This part holds the top of a drone's front landing leg under a 6 mm aluminium flange plate, to which it is welded.

Measure along the leg's axis from the plate's underside. The axis is tilted 30.2 degrees from square to the plate. The leg is a 30 mm tube whose top end lies 55 mm below the plate, and it needs at least 60 mm of support. An M6 bolt in an 8 mm steel sleeve crosses it 89 mm below the plate, square to the plane of the tilt. A 3 mm gusset will be welded in the 60 degree corner, along 44 mm of the part.

In a hard landing the foot pushes up with 526 N, 127 mm to the side of the point where the axis meets the plate. Expect mud, chemicals and daily washing. The leg must come out for replacement. We make 800 a year.

The leg is round and must pull out, so a plain tube over it does the job. It is 6061, which welds readily, sawn square at the mouth and mitred at 30.2 degrees to lie flat under the plate. Sawing, one drilled hole and tumbling are all it needs before welding.

The tube is 35 mm outside with a 2.3 mm wall. That leaves a 30.4 mm bore, 0.4 mm over the leg, so no boring is needed. It is 117 mm long on its axis: 55 mm up to the plate and 62 mm of grip on the leg.

The landing moment is 526 N x 127 mm = 67 N m. On this section it gives 37 MPa at the plate even if nothing else braces the leg, low enough for metal softened by welding. The 8.2 mm cross hole lies 28 mm from the mouth. It lets the steel sleeve through, so that the bolt clamps on steel and doesn't crush the tubes.

The part in build123d (millimetres):

```python
"""Front leg socket: a tube along z, from its mouth at z = 0 up to the mitre under the plate."""

import functools
from collections import namedtuple
from math import cos, dist, radians, sin, tan
from build123d import *

RAIL_Z = 552
RAIL_H = 60
ARM_RISE = 36  # front arms above the rails' middle, rear arms below it
PITCH = {2.5: 0.45, 3: 0.5, 4: 0.7, 5: 0.8, 6: 1, 8: 1.25, 10: 1.5, 12: 1.75}
DOWN = (0, 0, -1)
RIGHT = (0, -1, 0)
CUT = Mode.SUBTRACT


def outline(points, on=Plane.XY):
    """A sketch through corners (x, y) or (x, y, radius)."""
    runs = []
    for k, p in enumerate(points):
        here, r = Vector(p[:2]), p[2] if len(p) > 2 else 0
        a, b = ((Vector(points[j % len(points)][:2]) - here).normalized() for j in (k - 1, k + 1))
        half = radians(a.get_angle(b)) / 2
        runs.append([here + a * r / tan(half), here + (a + b).normalized() * (r / sin(half) - r), here + b * r / tan(half)] if r else [here])
    edges = [Edge.make_three_point_arc(*run) for run in runs if len(run) == 3]
    edges += [Edge.make_line(a[-1], b[0]) for a, b in zip(runs, runs[1:] + runs[:1]) if (a[-1] - b[0]).length > 1e-5]
    face = Face(Wire(edges))
    return on.location * (face if face.normal_at().Z > 0 else -face)


def disc(d, at=(0, 0), on=Plane.XY):
    return on.location * Face(Wire.make_circle(d / 2, Plane((*at, 0))))


def pad(sketch, z0, z1, mode=Mode.ADD, on=Plane.XY):
    """Extrudes corners or a face from z0 to z1 of a plane."""
    face = outline(sketch) if isinstance(sketch, list) else sketch
    extrude(on.offset(z0).location * face, z1 - z0, dir=on.z_dir, mode=mode)


def rod(d, z0, z1, at=(0, 0), mode=Mode.ADD, on=Plane.XY):
    pad(disc(d, at), z0, z1, mode, on)


Drilling = namedtuple("Drilling", "at along d depth thread ream sink", defaults=(0, False, 0))


def drill(holes):
    """Cuts a table of holes; threads are plain at the major diameter."""
    tools = []
    for h in holes:
        on = Plane(h.at, z_dir=h.along)
        tools.append(Solid.make_cylinder(h.d / 2, (h.thread or h.depth) + 0.5, on.offset(-0.5)))
        if 0 < h.thread < h.depth:
            tools.append(Solid.make_cylinder((h.d - PITCH[h.d]) / 2, h.depth, on))
        if h.sink:
            tools.append(Solid.make_cone(h.sink / 2, h.d / 2, (h.sink - h.d) / 2, on))
    if tools:
        add(tools, mode=CUT)


@functools.cache
def make_ring(bore, d, high):
    with BuildPart() as ring:
        rod(d, 0, high)
        rod(bore, 0, high, mode=CUT)
    return ring.part


HEAD_H = 60
BLOCK_Z = (-RAIL_H / 2, ARM_RISE + HEAD_H / 2)
SKID_LEAN = 13
SKID_Y = 264
FOOT_D = 48
SKID_CORNERS = [(269, 456), (439, 129), (402, 0), (220, 0), (122, 104)]  # x and height along the lean, from the leg's top
SKIDS = [Rot(0, 0, turn) * Pos(0, SKID_Y, FOOT_D / 2) * Rot(SKID_LEAN, 0, 0) for turn in (0, 180)]
STUB_D = 35
STUB_WALL = 2.3
STUB_GRIP = 62
LEG_BOLT_AT = 34
FLANGE_T = 6
LEG_SLEEVE_HOLE = 8.2


def on_leg(length, end=1):
    """The point of the skid that far down from a leg's top."""
    (x0, z0), (x1, z1) = SKID_CORNERS[:2]
    share = length / dist(*SKID_CORNERS[:2])
    return Vector(end * (x0 + share * (x1 - x0)), 0, z0 + share * (z1 - z0))


def in_place(place, point):
    return (place * Pos(point)).position


LEG_TOP = in_place(SKIDS[0], on_leg(0))
LEG_WAY = in_place(SKIDS[0], on_leg(1)) - LEG_TOP
FLANGE_Z = {1: RAIL_Z + BLOCK_Z[0] - FLANGE_T, -1: RAIL_Z - BLOCK_Z[1] - FLANGE_T}  # underside, at the nose and at the tail
STUB_MITRE = LEG_WAY.get_angle(Vector(DOWN))
STUB_L = {end: STUB_GRIP + (z - LEG_TOP.Z) / cos(radians(STUB_MITRE)) for end, z in FLANGE_Z.items()}
STUB_HOLES = [Drilling((0, STUB_D / 2, STUB_GRIP - LEG_BOLT_AT), RIGHT, LEG_SLEEVE_HOLE, STUB_D)]
end = 1

with BuildPart() as socket:
    add(make_ring(STUB_D - 2 * STUB_WALL, STUB_D, STUB_L[end] + STUB_D))
    split(bisect_by=Plane((0, 0, STUB_L[end]), z_dir=(-sin(radians(STUB_MITRE)), 0, cos(radians(STUB_MITRE)))), keep=Keep.BOTTOM)
    drill(STUB_HOLES)

result = socket.part
```
